- A folded wheel, about 40 mm across, rolls partly on the back of a nylon bar. This part gives that back some grip.
- Bar's back, in section: flat for 1.8 mm, then sloping down at 39 degrees over the next 2.1 mm to a thin front edge.
- Bar's length: 52 mm. The last 5 mm at each end narrows to a nose 2.6 mm wide, and the wheel leans on the noses in a turn.
- A screw's point stands 0.3 mm out of the back at mid-length, on the slope, 0.1 mm from the ridge. It is 1.6 mm in diameter below its point.
- The wheel must pass low gaps, so every tenth of height counts.
- Load: up to 2.6 N, indoors on smooth floor.
- Needed: 20 a year, without bought tooling.

The skin is 0.6 mm of silicone over both the flat and the slope. That is twice the height of the screw's point, so the point stays off the floor, yet it adds little to the folded wheel.

It runs the bar's full 52 mm, out over both noses, because a leaning wheel would otherwise slide on bare nylon. At the noses it narrows with them and leaves no loose lip to peel.

A 1.6 mm hole at mid-length lets the screw's point through, so that it doesn't lift the rubber from below.

Two-part silicone is cured straight onto the primed bar in a hand mould that parts along the thin front edge. A separate strip would have to be cut to this bent section and glued, and it would start to peel at its ends. For 20 a year a hand mould is enough.

CAD program (CadQuery, mm):

```python
"""Bar tread. A skin of silicone, cured on the bar's back; it runs out over the noses, on which a folded wheel leans in a turn."""

from math import atan2, cos, tan
import cadquery as cq

BAR_L = 42
BAR_T = 2.6
BAR_NOSE, BAR_FRONT, BAR_RIDGE, BAR_EDGE_T = 1.3, 2.6, 0.5, 0.9  # the first three from the axis of the pins in the bar's ends, at x = 0
BAR_NOSE_L = 5  # a nose at each end carries the pin out past the paper, which spreads as it wraps
BAR_TREAD_T, BAR_TREAD_HOLE_D = 0.6, 1.6  # the hole clears the screw's point
BAR_SCREW_OFF = 0.6  # the screw stands in the middle of the bar's section, ahead of the pins' axis
PIN_SEAT = BAR_L / 2 + BAR_NOSE_L
BAR_BACK = [(BAR_FRONT, BAR_EDGE_T - BAR_T / 2), (BAR_RIDGE, BAR_T / 2), (-BAR_NOSE, BAR_T / 2)]


def along_bar(section):
    """A section about the pins' axis, as long as the bar with its noses, and cut back to the noses' width there."""
    strip = cq.Workplane("XZ").polyline(section).close().extrude(PIN_SEAT, both=True)
    corner = (
        cq.Workplane("XY")
        .polyline([
            (BAR_FRONT + BAR_T, BAR_L / 2 - BAR_T),
            (BAR_FRONT + BAR_T, PIN_SEAT),
            (BAR_NOSE, PIN_SEAT),
            (BAR_NOSE, BAR_L / 2 + BAR_FRONT - BAR_NOSE),
        ])
        .close()
        .extrude(BAR_T, both=True)
    )
    return strip.cut(corner).cut(corner.mirror("XZ"))


slope = atan2(BAR_T - BAR_EDGE_T, BAR_FRONT - BAR_RIDGE)
edge, ridge, heel = BAR_BACK
crown = [
    (heel[0] + BAR_TREAD_T / 2, heel[1] + BAR_TREAD_T),
    (ridge[0] + BAR_TREAD_T * tan(slope / 2), ridge[1] + BAR_TREAD_T),
    (edge[0], edge[1] + BAR_TREAD_T / cos(slope)),
]
hole = cq.Workplane("XY").center(BAR_SCREW_OFF, 0).circle(BAR_TREAD_HOLE_D / 2).extrude(BAR_T, both=True)
skin = along_bar([*crown[::-1], heel, ridge, edge]).cut(hole)

result = skin
```
